- Lets a small red lamp be seen through the wall of a potted switch, and shuts the window before the resin is poured.
- Datum: the case's outer face.
- The window is a stepped hole: 2.2 mm across for the first 0.5 mm, then 1.5 mm through to the pocket, 1.16 mm below the face.
- It is bonded in from outside and must lie flush.
- The lamp shines at it from inside. Clear resin later fills the space between them.
- No load but the resin's weight; oil mist and up to 70 °C.
- 20,000 a year, one per switch.

The window needs a clear part that seats on the step and cannot fall inward. It is moulded in polycarbonate, which stands the 70 °C.

The head is 2.15 mm across and 0.5 mm thick, flush with the case. The stem is 1.45 mm across. Both leave 0.025 mm all round for the bond.

The stem ends 1.2 mm below the face, so its end just reaches the pocket, where the resin wets it and carries the light across. The mould's gate is on that end: its stub stands free in the pocket and touches neither seat. A 0.2 mm chamfer there guides the lens into its hole.

The part in FreeCAD (millimetres):

```python
"""Lamp lens. Shuts the lamp's window. Its outer face lies on z = 0."""

import FreeCAD as App
import Part
from FreeCAD import Vector

SMALL_EDGE = 0.2
LAMP_D = 1.5
LENS_D, LENS_HEAD, LENS_L = 2.2, 0.5, 1.2
GLUE_GAP = 0.05


def half_section(*points):
    """The half section of a round shape about z, through (diameter, z) points."""
    corners = [Vector(d / 2, 0, z) for d, z in points]
    return Part.Face(Part.makePolygon(corners + corners[:1]))


lens = half_section(
    (0, -LENS_L),
    (LAMP_D - GLUE_GAP - 2 * SMALL_EDGE, -LENS_L),
    (LAMP_D - GLUE_GAP, -LENS_L + SMALL_EDGE),
    (LAMP_D - GLUE_GAP, -LENS_HEAD),
    (LENS_D - GLUE_GAP, -LENS_HEAD),
    (LENS_D - GLUE_GAP, 0),
    (0, 0),
).revolve(Vector(0, 0, 0), Vector(0, 0, 1), 360)

result = lens
Part.show(result)
```
